The left deck ties the upright plates of an underwater vehicle together and carries a wing cover. Positions: mm left of centreline / aft of datum.

- M4 threads in plates below: 95/16, 90/142, 160/142, 216/142, 90/270, 160/270, 216/270, 266/9, 289/49, 199/293, 165/352, 132.5/408, 100/464.
- M4 threads in cover blocks above: 117/21, 252/-4, 378/69, 320/204, 113/433, 303/69, 205/137, 195/18.
- Cover rim, corners with radii: 72/10, 312/-34 (110), 420/78 (75), 323/236 (25), 241/259 (30), 90/508. Foam inside it rests on the deck.
- M4 screws arrive from above at 64/69 and 64/99 (bracket), from below at 140/206 and 270/194 (floats).
- A 4 mm lead passes at 64/120.
- The hull reaches out to 50. Cross frames, 10 thick, rise past the deck out to 72; front faces at 11, 137, 265, 485.
- A thruster blows through a 100 mm circle at 235/75; another lies below 150/499.
- Thrusters push 40 N each. Sea water. 12 a year.

One flat plate can do all of this, so I rout it from 10 mm HDPE, which doesn't corrode and adds no weight in water.

Forward of the waist the outline follows the cover's rim. Aft of it, a tail lobe runs on to 592 mm, over the rear thruster. The inner edge stands 54 mm from the centreline, clear of the hull. Notches 77 mm out take the cross frames with 0.3 mm of play at their faces; the foremost is open ahead. Their inside corners have a 3.5 mm radius for the cutter.

Screws into the frame plates are countersunk from above, so the foam lies flat on them. Those into the cover blocks are countersunk from below. Where screws arrive from the bracket and the floats, 5 mm holes take metal inserts, since an M4 thread cut in HDPE would strip. A 100 mm opening passes the thruster's stream and a 9 mm hole the lead. Near the wing tip, at 363/32, the deck has no hole. No part needs a screw there: an M4 x 30 would hold only its own nut, and its end would stand 20 mm out below the deck, 9 mm in from the rim, where it could cut a hand that lifts the vehicle. I ask the right deck's designer to leave out the hole at the same place before that deck is routed, and whoever keeps the parts list to strike the M4 x 30 screw and nut on both sides.

CAD program (FreeCAD, mm):

```python
"""Left deck."""

import math
import FreeCAD as App
import Part
from FreeCAD import Vector

PLATE = 10
DECK_EDGE = 54
CORNER = 3.5  # inside corners of routed plates
FRONT_Y, RING_YS, STERN_Y = 11, (137, 265), 485  # front faces of the cross frames
FRONT_SCREW_XS = (95,)  # into the foremost cross frame
RING_SCREW_XS = (90, 160, 216)
INSERT_D = 5
SLANT = 30  # of the uprights, and so of the level thrusters
UPRIGHT_AT = (241, -34)
UPRIGHT_TOP_SCREWS = (50, 96)
AFT_AT = (140, 395)
AFT_TOP_SCREWS = (-118, -50, 15, 80)
WING_ROOT = 72
WING_FRONT, WING_BOW, WING_TIP = (WING_ROOT, 10, 7), (312, -34, 110), (420, 78, 75)
WING_SHOULDER, WING_WAIST, WING_TAIL = (323, 236, 25), (241, 259, 30), (90, 508, 8)
DECK_TAIL = [(163, 388, 20), (163, 514, 15), (123, 586, 15), (DECK_EDGE, 592, 6)]
DECK_NOTCH_X, NOTCH_PLAY = 77, 0.3
WELL_D = 100
TRIM_FLOAT_SPOTS = [(140, 206), (270, 194)]
BLOCK_BOLT = 19
PAD_X = 49
BRACKET_THICK = 6
STAND_OFF = PAD_X + BRACKET_THICK + PLATE / 2
LIFT_ALONG = 91
BEACON_Y = 84
BEACON_LEAD = (-64, 120)
BRIDGE_SCREW = (64, 15)
Z = Vector(0, 0, 1)
SIDES = (1, -1)
CLEARANCE = {2.5: 2.9, 3: 3.4, 4: 4.5, 5: 5.5, 8: 9}


def polar(r, angle):
    return r * math.cos(math.radians(angle)), r * math.sin(math.radians(angle))


def circle_of(r, count, start=0):
    return [polar(r, start + 360 * k / count) for k in range(count)]


def at_z(points, z):
    return [Vector(x, y, z) for x, y in points]


def outline(corners):
    """A face through corners (x, y) or (x, y, radius)."""
    points = [Vector(c[0], c[1], 0) for c in corners]
    bends = []
    for i, (x, y, *radius) in enumerate(corners):
        p = points[i]
        if not radius:
            bends.append((p,))
            continue
        r = radius[0]
        before = (points[i - 1] - p).normalize()
        after = (points[(i + 1) % len(points)] - p).normalize()
        half = before.getAngle(after) / 2
        inward = (before + after).normalize()
        start = p + before * (r / math.tan(half))
        middle = p + inward * (r / math.sin(half) - r)
        end = p + after * (r / math.tan(half))
        bends.append((start, middle, end))
    edges = []
    for i, bend in enumerate(bends):
        edges.append(Part.LineSegment(bends[i - 1][-1], bend[0]).toShape())
        if len(bend) == 3:
            edges.append(Part.Arc(*bend).toShape())
    return Part.Face(Part.Wire(edges))


def handed(corners, side):
    return [(side * x, *rest) for x, *rest in corners]


def holes(points, along, d, depth):
    """A row of drills: where they enter, their way, size and depth."""
    return [Part.makeCylinder(d / 2, depth, p, along) for p in points]


def clear(points, along, m, depth):
    """Countersunk clearance holes."""
    d, countersink = CLEARANCE[m], 2.25 * m
    sink = (countersink - d) / 2
    return [Part.makeCone(countersink / 2, d / 2, sink, p, along).fuse(
        Part.makeCylinder(d / 2, depth + 0.5 - sink, p + along * sink, along)) for p in points]


def bow_point(along, out=0):
    """A point measured along the bow upright, and outboard of its middle."""
    return Vector(*UPRIGHT_AT) + Vector(*polar(along, 90 - SLANT)) + Vector(*polar(out, -SLANT))


def aft_point(along, out=0):
    return Vector(*AFT_AT) + Vector(*polar(along, 90 + SLANT)) + Vector(*polar(out, SLANT))


WELL = bow_point(LIFT_ALONG, -STAND_OFF)


def on_edge(a, b, run):
    """A point so far along an edge of the right wing, and the way into the wing."""
    way = (Vector(*b[:2]) - Vector(*a[:2])).normalize()
    return Vector(*a[:2]) + way * run, Z.cross(way)


def block_places():
    """The cover blocks of the right wing: each stands just inside the skirt, and has its way into the wing."""
    tip, radius = Vector(*WING_TIP[:2]), WING_TIP[2]
    fore, aft = [(Vector(*p[:2]) - tip).normalize() for p in (WING_BOW, WING_SHOULDER)]
    centre = tip + (fore + aft) * (radius / abs(fore.cross(aft).z))
    return [on_edge(WING_FRONT, WING_BOW, 42), on_edge(WING_FRONT, WING_BOW, 180),
            (centre + Vector(*polar(radius, -20)), Vector(*polar(1, 160))),
            on_edge(WING_TIP, WING_SHOULDER, 160), on_edge(WING_WAIST, WING_TAIL, 215),
            *[(WELL + Vector(*way) * (WELL_D / 2), Vector(*way)) for way in circle_of(1, 3, -5)]]


def deck_screw_holes(side):
    spots = [(x, y + PLATE / 2) for y, xs in ((FRONT_Y, FRONT_SCREW_XS), *[(y, RING_SCREW_XS) for y in RING_YS]) for x in xs]
    spots += [tuple(bow_point(along))[:2] for along in UPRIGHT_TOP_SCREWS]
    spots += [tuple(aft_point(along))[:2] for along in AFT_TOP_SCREWS]
    return clear(at_z(handed(spots, side), PLATE), -Z, 4, PLATE)


def deck_block_holes(side):
    spots = [tuple(p + way * BLOCK_BOLT)[:2] for p, way in block_places()]
    return clear(at_z(handed(spots, side), 0), Z, 4, PLATE)


def deck_bridge_holes(side):
    return holes([Vector(side * BRIDGE_SCREW[0], BEACON_Y + s * BRIDGE_SCREW[1], PLATE) for s in SIDES], -Z, INSERT_D, PLATE + 0.5)


def deck_float_holes(side):
    return holes(at_z(handed(TRIM_FLOAT_SPOTS, side), PLATE), -Z, INSERT_D, PLATE + 0.5)


side = -1

back = PLATE + NOTCH_PLAY
notches = [corner for y in (STERN_Y, *RING_YS[::-1]) for corner in (
    (DECK_EDGE, y + back), (DECK_NOTCH_X, y + back, CORNER), (DECK_NOTCH_X, y - NOTCH_PLAY, CORNER), (DECK_EDGE, y - NOTCH_PLAY))]
root = [(DECK_EDGE, FRONT_Y + back), (DECK_NOTCH_X, FRONT_Y + back, CORNER), (DECK_NOTCH_X, WING_FRONT[1] - 1)]

plate = outline(handed([WING_BOW, WING_TIP, WING_SHOULDER, WING_WAIST, *DECK_TAIL, *notches, *root], side)).extrude(Z * PLATE)
well = Part.makeCylinder(WELL_D / 2, PLATE + 2, Vector(side * WELL.x, WELL.y, -1))
lead = Part.makeCylinder(4.5, PLATE + 2, Vector(*BEACON_LEAD, -1))
plate = plate.cut([well, lead])
plate = plate.cut(deck_screw_holes(side) + deck_block_holes(side) + deck_bridge_holes(side) + deck_float_holes(side))

result = plate
Part.show(result)
```
